- Closes the rod end of an air cylinder, guides and seals the rod, and carries a stop ring.
- Datum: body's front face, x = 0, positive inward on the rod's axis.
- Body: 34 mm mouth to x = 4.6; a 30° cone into a 33 mm bore. Air enters at x = 11 to 14.
- Retaining ring: groove at x = 2.6 to 4.2. While squeezed in, its lugs reach inward to about 23.4 mm diameter.
- Rod: 16 mm, sliding. Bought parts: U-cup 16 x 20 x 2.2, bush 16 x 18 x 6, O-ring 31 x 1.
- Stop ring: seat at x = 8.5, outside 29 mm, bore 21.2 mm. At its seat a bead 0.6 mm thick narrows the bore to 20.4 mm.
- Loads: 1 MPa air, 1.5 MPa proof; up to 5 kN outward through the stop ring at each full stroke.
- Air may be moist. Quantity: 5,000 a year.

Every extending stroke can end with 5 kN on this part, so the flange comes first. It rests on the body's cone and is held by the retaining ring. Between the ring and the O-ring groove it is 2 mm thick. At the groove's root it carries 5,000 / (π x 31.5) = 51 N/mm, up to 1.25 mm out, which bends it with about 95 MPa.

The O-ring groove is 31.5 mm across. The 33 mm bore then squeezes the 1 mm cord by a quarter, yet the fitted O-ring passes the 34 mm mouth freely.

The boss is 22.5 mm, inside the ring's lugs, and leaves 1.25 mm round the rod seal's groove. Its foot has a 0.5 mm radius. The bush enters from the pressure side, in a seat 6.1 mm deep.

A hub 21 mm across and 1.8 mm high has an undercut for the stop ring's bead.

I turn it from 6061-T6 bar, with flange, bush seat and both seal grooves in one chucking so that they run true. Anodising protects it from moist air.

CAD program (FreeCAD, mm):

```python
"""Collar, built along z: z here is the brief's x, with z = 0 at the body's front face."""

import math

import FreeCAD as App
import Part
from FreeCAD import Vector

EDGE = 0.3  # broken edges
LEAD = 0.5  # lead-in chamfers
SEAL_SLOPE = 30  # of the lead-ins that a seal passes
FIT = 0.04  # slip fits, off the shaft
MOUTH_D = 34
FRONT_SEAT = 4.6
RELIEF_D = 33
BORE_LEAD = 0.45  # a side, of the cone into the body's 33 mm bore; it seats the collar
RING_RIM = 2.6
RING_GROOVE_W = 1.6
BUMPER_HUB_D, BUMPER_HUB_H = 21, 1.8
UNDERCUT_D = 20.2
UNDERCUT_W = 0.8
COLLAR_BOSS_D = 22.5
COLLAR_ROOT_R = 0.5  # at the foot of the boss; the ring's lugs clear it as they go in
COLLAR_FACE, COLLAR_HOLE = 8.5, 16.3  # the face carries the stop ring
COLLAR_GASKET_X, COLLAR_GROOVE_D, COLLAR_GROOVE_W = 6.9, 31.5, 1.4  # its O-ring is smaller than the mouth and passes the ring groove freely
ROD_SEAL_X = 0.8
ROD_SEAL_D = 20
ROD_GROOVE_W = 2.6
ROD_BUSH_D = 18
ROD_BUSH_SEAT = 6.1
RING_BACK = RING_RIM + RING_GROOVE_W
COLLAR_END = COLLAR_FACE + BUMPER_HUB_H


def lead_length(size):
    """Length of a seal's lead-in that opens by size a side."""
    return size / math.tan(math.radians(SEAL_SLOPE))


def rims(part, *circles):
    """The circular edges about the z axis at each (diameter, z)."""
    return [e for e in part.Edges if isinstance(e.Curve, Part.Circle) for d, z in circles
            if abs(2 * e.Curve.Radius - d) < 1e-3 and (e.Curve.Center - Vector(0, 0, z)).Length < 1e-3]


def ring_groove(root_d, outer_d, z, width):
    """The room of a groove from z upward."""
    base = Vector(0, 0, z)
    return Part.makeCylinder(outer_d / 2, width, base).cut(Part.makeCylinder(root_d / 2, width, base))


def collar_cone(d):
    """The x at which the collar's seating cone has that diameter."""
    return FRONT_SEAT + lead_length(BORE_LEAD - (d - RELIEF_D) / 2)


flange_d, pilot_d = MOUTH_D - FIT, RELIEF_D - FIT
profile = [(COLLAR_HOLE / 2, 0), (COLLAR_BOSS_D / 2, 0), (COLLAR_BOSS_D / 2, RING_BACK), (flange_d / 2, RING_BACK),
           (flange_d / 2, collar_cone(flange_d)), (pilot_d / 2, collar_cone(pilot_d)), (pilot_d / 2, COLLAR_FACE),
           (BUMPER_HUB_D / 2, COLLAR_FACE), (BUMPER_HUB_D / 2, COLLAR_END), (ROD_BUSH_D / 2, COLLAR_END),
           (ROD_BUSH_D / 2, COLLAR_END - ROD_BUSH_SEAT), (COLLAR_HOLE / 2, COLLAR_END - ROD_BUSH_SEAT)]
points = [Vector(r, 0, z) for r, z in profile]
collar = Part.Face(Part.makePolygon(points + points[:1])).revolve(Vector(0, 0, 0), Vector(0, 0, 1), 360)
collar = collar.makeChamfer(LEAD, rims(collar, (COLLAR_BOSS_D, 0)))
collar = collar.makeFillet(COLLAR_ROOT_R, rims(collar, (COLLAR_BOSS_D, RING_BACK)))
collar = collar.makeChamfer(EDGE, rims(collar, (pilot_d, COLLAR_FACE), (BUMPER_HUB_D, COLLAR_END), (ROD_BUSH_D, COLLAR_END)))
collar = collar.cut(ring_groove(COLLAR_GROOVE_D, MOUTH_D, COLLAR_GASKET_X - COLLAR_GROOVE_W / 2, COLLAR_GROOVE_W))
collar = collar.cut(ring_groove(UNDERCUT_D, MOUTH_D, COLLAR_FACE, UNDERCUT_W))
collar = collar.cut(Part.makeCylinder(ROD_SEAL_D / 2, ROD_GROOVE_W, Vector(0, 0, ROD_SEAL_X)))

result = collar
Part.show(result)
```
